Please design the lid of a locking fuel cap. Depths run from its top face toward the tank.

- Neck: pipe 114.3 outside, 102.3 bore, end at 8.0; it squeezes a 100 × 6 O-ring by 1.0.
- Axis: an 11.92 stem with its own O-ring slides 3.1. A return spring, 22 outside and 18.4 inside, seats at 5.2.
- Top: a sliding pad presses with up to 1,400 N. A lever 27 wide, pivoted 10 above, twists the lid and swings up 104°. Its underside, 3.8 above, carries a 3 mm gasket round the lock.
- Lock: in the lever, 24 from the axis, 18.6 across, 11.8 deep. Its cam, 1.9 thick at 8.6, swings out to 11.5 and pulls up with 341 N. No fuel may reach it.
- Below: the lid turns a plate by a pocket 32.6 wide.
- Relief poppet: 26.5 to the side, 4 stem, 15.6 head. Its spring, 9.2 outside, seats at 4.6.
- Fire: at least 100 mm² opens by 120 °C.

Diesel, spray, −40 to 70 °C; 30,000 a year.

So many features on one lid, at 30,000 a year, call for die casting: A380 with 3 mm main walls, the top thickening to 5.2 at the return spring's seat, and 2 to 3° of draft, chrome plated. Only what must be accurate or can't be cast is milled: seal groove, stem bore, valve seat and guide, and the undercut for the lock's cam.

The groove's floor lies at 3.0, which leaves 5.0 for the 6 mm cord. Its inner wall leans 14° over the ring and keeps it in. The rim's 116 bore clears the pipe by 0.85 all round.

The lock gets a blind well, so it needs no fuel seal. The tower round the well is 31.4 wide, and its flats turn the plate. The ledge lies at 8.2, 0.4 above the cam. Cheeks 27.8 apart take the lever's twist.

The poppet's seat is raised, inside a guard with gaps. Two 10 mm holes, wider at both mouths, hold fusible alloy and open 157 mm².

CAD program (CadQuery, mm):

```python
"""Shell. Levels run toward the tank from the lever's outer face; the lid's top face, the brief's datum, lies at 14.8."""

from math import cos, radians, sin, sqrt, tan
import cadquery as cq

WALL, DRAFT, CORE_DRAFT, STOCK = 3, 2, 3, 0.3
RIM_R, RIM_BORE_R, RIM_Z, RIM_EDGE = 61.2, 58, 30, 1.2
TOP_Z, TOP_FLAT_R, EDGE_Z, SPRING_SEAT_R, SPRING_SEAT_Z = 14.8, 48, 15.4, 11.3, 20
FLOOR_Z = TOP_Z + WALL
LAND_R, LAND_Z = 47.2, 22.6
SEAL_CORD = 6
GROOVE_IN_R, GROOVE_OUT_R, GROOVE_CORNER, DOVETAIL = 51, 57.6, 0.762, 14
GROOVE_Z = LAND_Z - 0.8 * SEAL_CORD  # the clamp squeezes the seal 17%
BORE_D, BOSS_D, BOSS_Z, LEAD_IN = 12, 17.4, 29, 0.7
CHEEK_X, CHEEK_Y, CHEEK_T, BACK_X, BACK_T, COLLAR_Z, DRAIN_W = 10.5, 13.9, 3.8, -6.3, 5.4, 1.2, 6
TOWER_X0, TOWER_X1, TOWER_Y, TOWER_Z = 12.4, 39.2, 15.7, 29.8  # closed well under the lock
WELL_X0, WELL_X1, WELL_Y, WELL_Z, CURB_T, CURB_Z = 14.2, 37.2, 13, 27.3, 2.2, 13
LEDGE_Z, UNDERCUT_H, UNDERCUT_D, UNDERCUT_R = 23, 2.9, 14, 12.6
FUSES, FUSE_AT_R, FUSE_D, FUSE_MOUTH_D, FUSE_Z = (150, 210), 28, 10, 11.4, 20.2  # melted out, they open 157 mm2
LOCK_X = 24
VALVE_Y, VALVE_BOSS_Z, VALVE_BORE, GUARD_R, GUARD_T, GUARD_Z = 26.5, 19.4, 4.3, 8.8, 2.4, 9.8
VALVE_SEAT_D, VALVE_SEAT_W, VALVE_SEAT_Z, VALVE_SINK = 13, 0.5, 13.6, 0.6
POPPET_D = 15.6
RELIEF_SPRING = dict(wire=0.8, outer=9.2, active_coils=4, free_length=13.8, fitted_length=9)


def slope(angle, run):
    return tan(radians(angle)) * run


def outline(corners):
    """A polygon; a corner's third number is its radius."""
    points = [c[:2] for c in corners]
    shape = cq.Sketch().polygon([*points, points[0]])
    for x, y, radius in [c for c in corners if len(c) > 2]:
        shape = shape.reset().vertices(cq.NearestToPointSelector((x, y, 0))).fillet(radius)
    return shape.reset()


def block(x0, x1, y):
    """A rectangle from x0 to x1, and y to either side of the x axis."""
    return cq.Sketch().push([((x0 + x1) / 2, 0)]).rect(x1 - x0, 2 * y).reset()


def turned(corners):
    """A profile of (radius, level) corners, revolved about z."""
    return cq.Workplane("XZ").placeSketch(outline(corners)).revolve(360, (0, 0, 0), (0, 1, 0))


def drafted(shape, start, end, angle, edge):
    """A sketch extruded from one level to another, narrowing on the way; edge rounds its far end."""
    body = cq.Workplane("XY", origin=(0, 0, start)).placeSketch(shape).extrude(end - start, taper=angle)
    return body.faces(">Z" if end > start else "<Z").edges().fillet(edge)


def polar(radius, angle):
    return radius * cos(radians(angle)), radius * sin(radians(angle))


def tower_outline():
    tower = block(TOWER_X0, TOWER_X1, TOWER_Y)
    return tower.vertices("<X").fillet(7).reset().vertices(">X").fillet(12.5).reset()


def well_outline(room=0):
    return block(WELL_X0 - room, WELL_X1 + room, WELL_Y + room).vertices().fillet(10 + room).reset()


def make_fuse():
    """Poured into its waisted hole; the alloy swells as it sets, and seals"""
    return turned([(0, TOP_Z), (FUSE_MOUTH_D / 2, TOP_Z), (FUSE_D / 2, (TOP_Z + FUSE_Z) / 2), (FUSE_MOUTH_D / 2, FUSE_Z), (0, FUSE_Z)])


def shell_casting():
    """The shell as it leaves the die, with stock in the seal groove, the bore and the valve's seat."""
    cup_r, seat_r = RELIEF_SPRING["outer"] / 2 + 0.3, VALVE_SEAT_D / 2 + VALVE_SEAT_W
    fuses = [polar(FUSE_AT_R, angle) for angle in FUSES]
    shell = turned([(0, TOP_Z), (TOP_FLAT_R, TOP_Z, 20), (RIM_R - 0.5, EDGE_Z, 3), (RIM_R, RIM_Z, RIM_EDGE), (RIM_BORE_R + 0.4, RIM_Z, 0.8),
                    (RIM_BORE_R, LAND_Z), (GROOVE_OUT_R - STOCK, LAND_Z), (GROOVE_OUT_R - 2 * STOCK, GROOVE_Z + STOCK, 1),
                    (GROOVE_IN_R + 2 * STOCK, GROOVE_Z + STOCK, 1), (GROOVE_IN_R + STOCK, LAND_Z), (LAND_R, LAND_Z, 1),
                    (LAND_R - 1.2, FLOOR_Z, 3), (SPRING_SEAT_R, SPRING_SEAT_Z), (BOSS_D / 2, SPRING_SEAT_Z, 0.5),
                    (BOSS_D / 2 - slope(DRAFT, BOSS_Z - SPRING_SEAT_Z), BOSS_Z, 0.8), (0, BOSS_Z)])
    # Lock tower, bosses for the fusible plugs, and a cup for the valve's spring
    shell = shell.union(drafted(tower_outline(), FLOOR_Z, TOWER_Z, DRAFT, 1))
    tower_foot = cq.selectors.BoxSelector((TOWER_X0, -TOWER_Y, FLOOR_Z), (TOWER_X1, TOWER_Y, SPRING_SEAT_Z))
    shell = shell.edges(tower_foot).fillet(0.8)
    fuse_boss = turned([(0, FLOOR_Z), (FUSE_MOUTH_D / 2 + 3, FLOOR_Z), (FUSE_MOUTH_D / 2 + 1, FUSE_Z), (0, FUSE_Z)])
    for x, y in fuses:
        shell = shell.union(fuse_boss.translate((x, y, 0))).cut(make_fuse().translate((x, y, 0)))
    cup = turned([(0, FLOOR_Z), (cup_r + 2.2, FLOOR_Z), (cup_r + 1.5, VALVE_BOSS_Z + 1), (cup_r + 0.1, VALVE_BOSS_Z + 1), (cup_r, VALVE_BOSS_Z), (0, VALVE_BOSS_Z)])
    shell = shell.union(cup.translate((0, VALVE_Y, 0)))
    # Collar: its cheeks take the lever's twist and cover the pin's ends; its back, split to drain, stops the raised lever
    cheek = drafted(outline([(BACK_X, DRAIN_W / 2, 1.5), (BACK_X, CHEEK_Y, 0.6), (CHEEK_X, CHEEK_Y, 1.5), (CHEEK_X, CHEEK_Y + CHEEK_T, 1.5),
                             (BACK_X - BACK_T, CHEEK_Y + CHEEK_T, 4.5), (BACK_X - BACK_T, DRAIN_W / 2, 1.5)]), TOP_Z, COLLAR_Z, DRAFT, 0.7)
    shell = shell.union(cheek).union(cheek.mirror("XZ"))
    # Curb round the well's mouth, for the lever's gasket
    shell = shell.union(drafted(well_outline(CURB_T), TOP_Z, CURB_Z, CORE_DRAFT, 0.4))
    # Guard round the valve's head, with gaps for vapour and rain, and the valve's raised seat
    guard = (
        cq.Sketch()
        .arc((0, 0), GUARD_R, -32, 64)
        .arc(polar(GUARD_R + GUARD_T / 2, 32), GUARD_T / 2, 212, -180)
        .arc((0, 0), GUARD_R + GUARD_T, 32, -64)
        .arc(polar(GUARD_R + GUARD_T / 2, -32), GUARD_T / 2, -32, -180)
        .assemble()
        .reset()
    )
    wall = drafted(guard, TOP_Z, GUARD_Z, CORE_DRAFT, 0.5)
    for angle in (0, 90, 180):
        shell = shell.union(wall.rotate((0, 0, 0), (0, 0, 1), angle).translate((0, VALVE_Y, 0)))
    top = max(shell.faces("|Z").vals(), key=lambda face: face.Area())
    shell = shell.newObject([edge for wire in top.innerWires() for edge in wire.Edges()]).fillet(0.5)
    seat = turned([(0, TOP_Z), (seat_r + 0.5, TOP_Z), (seat_r, VALVE_SEAT_Z), (seat_r - 0.1, VALVE_SEAT_Z - STOCK), (0, VALVE_SEAT_Z - STOCK)])
    shell = shell.union(seat.translate((0, VALVE_Y, 0)))
    # The well, whose sloping wall clears the lock as it swings
    well_end = block(WELL_X0 + 0.7, LOCK_X + 7.4, WELL_Y - 0.9).vertices().fillet(7).reset()
    well = (
        cq.Workplane("XY", origin=(0, 0, CURB_Z))
        .placeSketch(well_outline(), well_end.moved(cq.Location(cq.Vector(0, 0, WELL_Z - CURB_Z))))
        .loft()
        .faces(">Z")
        .edges()
        .fillet(0.6)
    )
    shell = shell.cut(well)
    # Cored bore, and the valve's vent slot
    bore = cq.Workplane("XY", origin=(0, 0, TOP_Z)).circle(BORE_D / 2 - STOCK).extrude(BOSS_Z - TOP_Z, taper=DRAFT)
    vent = (
        cq.Workplane("XY", origin=(0, VALVE_Y, VALVE_SEAT_Z - STOCK))
        .slot2D(7.8, 3.2)
        .extrude(VALVE_BOSS_Z - VALVE_SEAT_Z + STOCK, taper=CORE_DRAFT)
    )
    return shell.cut(bore).cut(vent)


shell = shell_casting()
# Seal groove; its inner wall leans over the O-ring and keeps it in
shell = shell.cut(turned([(GROOVE_IN_R, LAND_Z), (GROOVE_IN_R - slope(DOVETAIL, LAND_Z - GROOVE_Z), GROOVE_Z), (GROOVE_OUT_R, GROOVE_Z, GROOVE_CORNER), (GROOVE_OUT_R, LAND_Z)]))
# Stem bore, with a lead-in for the O-ring
shell = shell.cut(turned([(0, TOP_Z), (BORE_D / 2 + slope(30, LEAD_IN), TOP_Z), (BORE_D / 2, TOP_Z + LEAD_IN), (BORE_D / 2, BOSS_Z), (0, BOSS_Z)]))
# Valve seat and guide
valve_seat = cq.Workplane("XY", origin=(0, VALVE_Y, VALVE_SEAT_Z))
shell = shell.cut(valve_seat.circle(POPPET_D / 2).extrude(-STOCK))
shell = shell.cut(valve_seat.circle(VALVE_SEAT_D / 2).extrude(VALVE_SINK))
shell = shell.cut(valve_seat.circle(VALVE_BORE / 2).extrude(VALVE_BOSS_Z - VALVE_SEAT_Z))
# Undercut that makes the ledge for the lock's cam
lobe_at = UNDERCUT_R - UNDERCUT_D / 2
lobes_meet = (lobe_at - sqrt(UNDERCUT_D**2 / 2 - lobe_at**2)) / 2
undercut = (
    cq.Workplane("XY", origin=(LOCK_X, 0, LEDGE_Z))
    .moveTo(UNDERCUT_R, 0)
    .threePointArc(polar(UNDERCUT_R, 45), (0, UNDERCUT_R))
    .threePointArc((-UNDERCUT_D / 2, lobe_at), (lobes_meet, lobes_meet))
    .threePointArc((lobe_at, -UNDERCUT_D / 2), (UNDERCUT_R, 0))
    .close()
    .extrude(UNDERCUT_H)
)
result = shell.cut(undercut)
```
